Upper front cover of a docking floor robot. Datum: floor under its middle; x forward, y left, z up, mm.

- Seams: side covers at x 298, y ±424; below z 357; above z 939. Front face x 463, y ±259, with 45° corners.
- Dock block: y ±80, z 671 to 857, screws at y ±71, z 715 and 840. Its contacts, 13 proud of its seat, must stay behind x 463. Behind it: filling, 108 x 63 at z 731; cables, z 788 and 822.
- Service reach: pump, y ±215, z 465 to 655; filter, y −226 to −86, z 668 to 842. A removable 3 mm panel hides both.
- Views: 84 x 14 at z 874; camera 90 wide above z 924; recorder 14 at y 108, z 914; beacon 36 x 17 at z 375.
- Lamps: one on each 45° corner, with a 4 mm lead at y ±278, z 926.
- Fixings: four angle brackets bonded to the back, y ±190, z 392 and 918.

Warm air must escape; splashes mustn't enter. 300 a year.

The contacts set the main shape. A recess 21 mm deep, from z 409 to 879, seats the dock block at x 442, so the contacts end 8 mm behind the face and a bump misses them. The removable panel lies on the same floor, held by eight screws in heat-set inserts. A 4 mm finger dip at each corner gets a hand behind it.

Behind the panel, two large windows open to pump and filter. The filling window is 112 x 67 mm, 2 mm larger all round than the opening.

Warm air leaves by 138 holes of 2.5 mm in the recess's upper bevel. That faces forward and down, so drips run past.

The 84 x 14 mm camera slot is open and looks partly forward, and splashes would enter by the gap of 4 to 13 mm between its rim and the camera's face. A ring of soft closed-cell foam, bonded to the cover's back after painting, closes this gap. The ring is 8 mm wide round an opening like the slot's, so it stays clear of the lenses and reaches past the camera's edge. It is 3 mm thicker than the gap, 7 mm at the top and 16 at the bottom, so the camera squeezes it all round.

The cover drops the last 9 mm into place, which would drag the foam over the lenses. The assembly planner is therefore asked to have the camera lowered in from above, on its bracket, once the cover is on, and taken out before the cover comes off.

At 300 a year a cover this size is pressure-formed from 5 mm ABS and pulled forward. The recess therefore has sloping sides and rounded creases. With the mould's end walls the sheet stretches to about 1.6 times its area, which leaves a wall of about 3 mm. All openings are routed or drilled afterwards, and the cover is painted.

The part in build123d (millimetres):

```python
"""Front frame."""

import math
from functools import cache
from build123d import *

WALL = 3  # formed ABS
SEAM = 1.5
SIDE_X, SIDE_Y = 298, 424
FRONT_X, FRONT_Y = 463, 259
REAR_X, REAR_Y = -465, 238
BELT_Z = 357
SHOULDER_Z = 939
TRIM_R = 3.5  # the router's corner radius
REACH = 1500
RECESS_DEPTH, RECESS_X, RECESS_Z, RECESS_SIDE_Z, RECESS_FLOOR_Z = 21, 316, (409, 879), (578, 706), (433, 860)
PANEL_SCREWS_Y, PANEL_SCREWS_Z, WING_SCREWS = 235, (449, 845), (125, (556, 727))
WING_GRIP_U, WING_GRIP_Z, WING_GRIP_DEPTH = (76, 96), (601, 683), 4
MESH_Y, MESH_PITCH, MESH_D = (75, 236), 7, 2.5
FILL, FILL_Z, FILL_WINDOW_R = (108, 63), 731, 8
FILL_WINDOW = [(s * (FILL[0] / 2 + 2), FILL_Z + t * (FILL[1] / 2 + 2)) for s, t in ((-1, -1), (1, -1), (1, 1), (-1, 1))]
DOCK_SCREWS = [(y, z) for y in (71, -71) for z in (715, 840)]
CONTACTS_Z = (788, 822)
BROW_EYE, BROW_EYE_Z = (84, 14), 874
RECORDER, RECORDER_D = (108, 914), 14
BEACON, BEACON_Z = (36, 17), 375
INSERT_D = 5
LAMP_LEADS = (207, 926, 18, 911)
CAMERA = (25, 90, 25)
SHARP, BLEND_R = 20, 3  # degrees from which a crease is rounded, and the radius in the deep recesses
VALLEY_R = 1.6  # the back of a formed sheet comes out rounded in a crease
FRONT_CREASES = (5.5, 2)
FRONT = Plane.YZ
TOP = Plane.XY


def upright(at, out):
    """The plane of a wall through the point at, with z up and its normal along out."""
    return Plane((*at, 0), Vector(0, 0, 1).cross(Vector(out)), out)


def about_x(half):
    """An outline in plan, from its left half."""
    return [*half, *((x, -y) for x, y in reversed(half))]


def about_z(half):
    """An outline seen from the front or rear, from one half."""
    return [*half, *((-y, z) for y, z in reversed(half))]


def corners(u0, v0, u1, v1):
    return [(u0, v0), (u1, v0), (u1, v1), (u0, v1)]


def spread(outline, by):
    """The outline grown by that much, with mitred corners."""
    points = [Vector(p) for p in outline]
    turn = math.copysign(1, sum(a.cross(b).Z for a, b in zip(points, points[1:] + points[:1])))
    normals = [(b - a).normalized().cross(Vector(0, 0, turn)) for a, b in zip(points, points[1:] + points[:1])]
    grown = [p + (m + n) * (by / (1 + m.dot(n))) for p, m, n in zip(points, normals[-1:] + normals, normals)]
    return [(p.X, p.Y) for p in grown]


def sewn(loops):
    solid = Solid(Shell([Face(Wire.make_polygon(loop)) for loop in loops]))
    return solid if solid.volume > 0 else Solid(solid.wrapped.Reversed())


def tiered(plane, outline, tiers, grow=0):
    """A faceted body over an outline: tiers are (height, how far the outline is spread there). grow moves every face outward."""
    section = spread([(tiers[0][0], -REACH), *tiers, (tiers[-1][0], -REACH)], grow)[1:-1]
    rings = [[plane.from_local_coords((u, v, h)) for u, v in spread(outline, by)] for h, by in section]
    sides = [[a[k - 1], a[k], b[k], b[k - 1]] for a, b in zip(rings, rings[1:]) for k in range(len(outline))]
    return sewn([rings[0], rings[-1], *sides])


def faceted(facets, inside, grow=0):
    """The convex body round the point inside, bounded by planes through three corners each. grow moves every face outward."""
    planes = [(Vector(n) * s, REACH) for n in ((1, 0, 0), (0, 1, 0), (0, 0, 1)) for s in (1, -1)]
    for a, b, c in ([Vector(p) for p in facet] for facet in facets):
        n = (b - a).cross(c - a).normalized()
        n = -n if n.dot(Vector(inside) - a) > 0 else n
        if all((n - m).length > 1e-6 or d == REACH for m, d in planes):
            planes.append((n, n.dot(a) + grow))
    loops = []
    for n, d in planes:
        loop = [Plane(n * d, z_dir=n).from_local_coords(p) for p in corners(-4 * REACH, -4 * REACH, 4 * REACH, 4 * REACH)]
        for m, e in planes:
            if m is not n:
                ends = [(p, m.dot(p) - e) for p in loop]
                loop = [q for (a, s), (b, t) in zip(ends, ends[1:] + ends[:1]) for q in [a] * (s <= 1e-7) + ([a + (b - a) * (s / (s - t))] if min(s, t) < -1e-7 and max(s, t) > 1e-7 else [])]
        loops += [loop] * (len(loop) > 2)
    return sewn(loops)


def both_sides(facets):
    return [*facets, *([(x, -y, z) for x, y, z in facet] for facet in facets)]


def slab(x0, x1, y0, y1, z0, z1):
    return Solid.make_box(x1 - x0, y1 - y0, z1 - z0, Plane((x0, y0, z0)))


def rounded(outline, r=TRIM_R):
    face = Face(Wire.make_polygon(outline))
    face = face if face.normal_at().Z > 0 else Face(Wire.make_polygon(outline[::-1]))
    return face.fillet_2d(r, face.vertices()) if r else face


def window(plane, outline, r=TRIM_R):
    """A router's cut: all that lies over this outline on the plane is removed."""
    return plane * rounded(outline, r)


def hole(plane, at, d):
    return plane * Face(Wire.make_circle(d / 2, Plane((*at, 0))))


def oval(plane, at, length, width, angle=0):
    with BuildSketch(mode=Mode.PRIVATE) as sketch:
        SlotOverall(length, width)
    return plane * (Location((*at, 0), angle) * sketch.face())


def largest(shape):
    return shape.solids().sort_by(SortBy.VOLUME)[-1]


def creases_of(solid, convex):
    """The convex or the hollow edges at which the surface turns by more than SHARP, each with its two normals."""
    sides = {}
    for face in solid.faces():
        for edge in face.edges():
            sides.setdefault(edge, []).append(face)
    for edge, (a, b) in sides.items():
        m, n, middle = a.normal_at(), b.normal_at(), edge @ 0.5
        if SHARP < m.get_angle(n) < 150 and 3 < edge.length < REACH and max(abs(middle.X), abs(middle.Y)) < 500 and middle.Z < 1100:
            if a.is_inside(middle - (n - m * m.dot(n)).normalized() * 0.05, 0.01) == convex:
                yield edge, m, n


def broken(solid, radius, convex=True, over=0):
    """The body with its convex or its hollow creases chamfered, as deep as a round of that radius would go, and so far over their ends."""
    strips = []
    for edge, m, n in creases_of(solid, convex):
        half = math.radians(m.get_angle(n)) / 2
        depth = min(radius * (1 / math.cos(half) - 1), 2.5)
        wide, across = depth / math.tan(half) + 0.3, Plane(edge @ 0.5, edge % 0.5, (m + n) * (1 if convex else -1))
        strips += [across * slab(-edge.length / 2 - over, edge.length / 2 + over, -wide, wide, -depth, 0.3)] * (depth > 0.17)
    return largest(solid.cut(*strips) if convex else solid.fuse(*strips)) if strips else solid


def blended(solid, inset, ridge, convex=True, over=0):
    """A recess's cutter with its edges rounded, or a body with its hollow creases filled; on the inner skin they are broken."""
    solid = largest(solid)
    return broken(solid, ridge, convex, over) if inset else solid.fillet(BLEND_R, [edge for edge, _, _ in creases_of(solid, convex)])


def trimmed(form, cuts, blank, valley=VALLEY_R):
    """A pressure-formed cover: the wall between the form's skin and the same skin one wall further in, less the router's cuts."""
    with BuildPart() as cover:
        add(form(0) & blank)
        add(broken(largest(form(WALL)), valley), mode=Mode.SUBTRACT)
        for cut in cuts:
            extrude(cut, amount=REACH, mode=Mode.SUBTRACT)
    return largest(cover.part)


PLAN = about_x([(FRONT_X, FRONT_Y), (SIDE_X, SIDE_Y), (-SIDE_X, SIDE_Y), (REAR_X, REAR_Y)])
FACE = FRONT.offset(FRONT_X)


@cache
def front_form(inset):
    (z0, z3), (z1, z2), (f0, f1) = RECESS_Z, RECESS_SIDE_Z, RECESS_FLOOR_Z
    floor_x, edge_y = FRONT_X - RECESS_DEPTH, SIDE_X + SIDE_Y - RECESS_X
    floor_y = FRONT_Y - RECESS_DEPTH * math.tan(math.pi / 8) + BLEND_R
    bevels = [[(FRONT_X, FRONT_Y, z), other, (floor_x, floor_y, f)] for z, f, side in ((z0, f0, z1), (z3, f1, z2)) for other in ((FRONT_X, 0, z), (RECESS_X, edge_y, side))]
    cone = faceted([*both_sides(bevels), [(RECESS_X, 0, 0), (RECESS_X, 1, 0), (RECESS_X, 0, 1)]], (400, 0, 650), inset)
    with BuildPart() as front:
        add(tiered(TOP, PLAN, [(250, 0), (1050, 0)], -inset))
        add(cone - tiered(TOP, PLAN, [(250, 0), (1050, 0)], -inset - RECESS_DEPTH), mode=Mode.SUBTRACT)
        add(tiered(FACE, about_z([(52, 850), (52, 876), (42, 891)]), [(-7, 0), (3, 16)], inset), mode=Mode.SUBTRACT)
    with BuildPart() as frame:
        add(blended(front.part, inset, FRONT_CREASES[0], convex=False))
        for s in (1, -1):  # a finger gets behind the front panel here
            grip = corners(-s * WING_GRIP_U[0], WING_GRIP_Z[0], -s * WING_GRIP_U[1], WING_GRIP_Z[1])
            add(tiered(wing_plane(s, RECESS_DEPTH), grip, [(-WING_GRIP_DEPTH, 0), (1, 1.5 * (WING_GRIP_DEPTH + 1))], inset), mode=Mode.SUBTRACT)
    return frame.part


def wing_plane(side, depth):
    """The plane of a front corner, that deep under the skin; u runs from the side's edge toward the front on the right, and back on the left."""
    return upright((SIDE_X, side * SIDE_Y), (1, side, 0)).offset(-depth)


WING_U = math.dist((SIDE_X, SIDE_Y), (FRONT_X, FRONT_Y)) - RECESS_DEPTH * math.tan(math.pi / 8) - WING_SCREWS[0]


def front_cuts():
    deep = FRONT.offset(290)
    return [
        window(deep, corners(-215, 465, 215, 655), 15),  # to the pump and strainer
        window(deep, corners(-226, 668, -86, 842), 15),  # to the dust filter
        window(deep, FILL_WINDOW, FILL_WINDOW_R),
        window(deep, corners(-34, CONTACTS_Z[0] - 10, 34, CONTACTS_Z[1] + 10), 8),
        window(deep, corners(-CAMERA[1] / 2 - 1, SHOULDER_Z - 15, CAMERA[1] / 2 + 1, SHOULDER_Z + 10)),
        oval(deep, (0, BROW_EYE_Z), *BROW_EYE),  # a foam ring behind it seals against the camera
        hole(deep, RECORDER, RECORDER_D + 0.5),
        *(hole(deep, at, 3.2) for at in DOCK_SCREWS),
        window(deep, corners(-BEACON[0] / 2, BEACON_Z - BEACON[1] / 2, BEACON[0] / 2, BEACON_Z + BEACON[1] / 2)),
        *(hole(deep, (s * PANEL_SCREWS_Y, z), INSERT_D) for s in (1, -1) for z in PANEL_SCREWS_Z),
        *(hole(wing_plane(s, 40), (-s * WING_U, z), INSERT_D) for s in (1, -1) for z in WING_SCREWS[1]),
        *(hole(wing_plane(s, 20), (-s * LAMP_LEADS[0], LAMP_LEADS[1]), 6) for s in (1, -1)),
    ]


FRONT_BLANK = slab(SIDE_X + SEAM / 2, 600, -500, 500, BELT_Z + SEAM / 2, SHOULDER_Z - SEAM)


def mesh_holes():
    """Three staggered rows in the recess's upper bevel, on both sides of the camera's slot; they air the body."""
    top, floor = RECESS_Z[1], RECESS_FLOOR_Z[1]
    bevel = Plane((FRONT_X - RECESS_DEPTH / 2, 0, (top + floor) / 2), (0, 1, 0), (top - floor, 0, -RECESS_DEPTH)).offset(-2 * WALL)
    return [hole(bevel, (s * (y + abs(row) * MESH_PITCH / 2), row * (MESH_PITCH - 1)), MESH_D) for s in (1, -1) for row in (-1, 0, 1) for y in range(*MESH_Y, MESH_PITCH)]


with BuildPart() as frame:
    add(trimmed(front_form, front_cuts(), FRONT_BLANK, FRONT_CREASES[1]))
    extrude(mesh_holes(), amount=3 * WALL, mode=Mode.SUBTRACT)

result = frame.part
```
